Ten of these bars form the brush track of an 18 V motor that reaches 29,000 rpm. At 200,000 motors a year that makes two million bars.

Take the coil-side edge of the brushes' band as zero. The brushes cover 0 to 11 mm, on a finished diameter of 15 mm, which is turned true once the rotor is wound. The next piece behind, a bearing, starts at 12.7 mm. A moulded insulating hub fills the space inside the bars, down to a steel sleeve 7 mm across; keep 1.5 mm of insulation over that sleeve. Neighbouring bars need at least 0.3 mm between them.

An enamelled 0.6 mm copper wire comes to each bar 3.2 mm ahead of zero, about 7.9 mm from the axis. It runs on uncut; two bars take two wire ends instead. Join bar and wire through the enamel, to carry 100 A for 0.3 s.

Copper carries the current, and a drawn profile brings the whole cross-section ready-made, so before moulding each bar is only sawn off and milled at one end.

The profile is a 36-degree sector, less a 0.4 mm gap, with a dovetail on its back: 1.2 mm at the neck, 1.9 mm at the foot. At 29,000 rpm the 0.9 g bar pulls with about 54 N, which puts 5 MPa on the hub under the dovetail's flanks. The foot ends at R5.2, 1.7 mm from the sleeve.

The bar is 15 mm long. It starts out at R7.65, and 0.15 mm is skimmed off the rear 12.6 mm, which takes in the whole brush band.

A tang 1.6 mm wide and 0.7 mm thick hooks round the wire, or both ends. It squeezes the wire and its tip comes back onto the bar, so the fusing current can pass through the tang and heat it until the enamel burns off.

CAD program (OpenSCAD, mm):

```openscad
/* Commutator bar. Its tang is folded back until it squeezes the wire and its tip lies on the bar, so that the fusing current passes through it.
Z = 0 is the bar's coil-side end, level with the wire and 3.2 mm ahead of the brushes' band; Z points to the bearing. */

$fn = 96;

SLOTS = 10;
COMMUTATOR_D = 15;
BAR_L = 15;
BAR_GAP = 0.4;
TRACK_L = 12.6;
BAR_T = 1.1;
SKIM = 0.15;
DOVETAIL_H = 1.2;
DOVETAIL_NECK = 1.2;
DOVETAIL_FOOT = 1.9;
TANG_W = 1.6;
TANG_T = 0.7;
TANG_L = 0.9;
TANG_TIP = 1;
SQUEEZE = 0.03;
PITCH = 360 / SLOTS;
WIRE = 0.6;
BAR_R = COMMUTATOR_D / 2;
HUB_R = COMMUTATOR_D / 2 - BAR_T;
RAW_R = BAR_R + SKIM;
HOOK_R = RAW_R + WIRE / 2 - SQUEEZE;
crook = WIRE / 2 - SQUEEZE;

function polar(r, angle) = [r * cos(angle), r * sin(angle)];

module dovetail() {
    half = [
        [BAR_R, DOVETAIL_NECK / 2],
        [HUB_R - SKIM, DOVETAIL_NECK / 2],
        [HUB_R - DOVETAIL_H, DOVETAIL_FOOT / 2]
    ];
    polygon(concat(half, [for (i = [2:-1:0]) [half[i].x, -half[i].y]]));
}

// The drawn copper profile: a sector, with a dovetail on its back.
module bar_profile() {
    apex = [BAR_GAP / 2 / sin(PITCH / 2), 0];
    intersection() {
        polygon([apex, for (side = [-1, 1]) apex + polar(COMMUTATOR_D, side * PITCH / 2)]);
        difference() {
            circle(r = RAW_R);
            circle(r = HUB_R);
        }
    }
    dovetail();
}

// Skimmed, and without its tang.
module bar_body() {
    difference() {
        linear_extrude(BAR_L) bar_profile();
        translate([0, 0, BAR_L - TRACK_L])
            linear_extrude(BAR_L)
                difference() {
                    circle(r = BAR_R + BAR_T);
                    circle(r = BAR_R);
                }
    }
}

module tang() {
    step = 360 / $fn;
    translate([HOOK_R, 0, 0])
        rotate([90, 0, 0])
            linear_extrude(TANG_W, center = true)
                polygon([
                    for (a = [180:step:360]) polar(crook + TANG_T, a),
                    [crook + TANG_T, TANG_L + crook],
                    [crook, TANG_L + TANG_TIP],
                    [-crook - SKIM, TANG_L + TANG_TIP],
                    [-crook - SKIM, TANG_L + 2 * crook + SKIM],
                    [crook, TANG_L],
                    for (a = [360:-step:180]) polar(crook, a)
                ]);
}

union() {
    bar_body();
    tang();
}
```
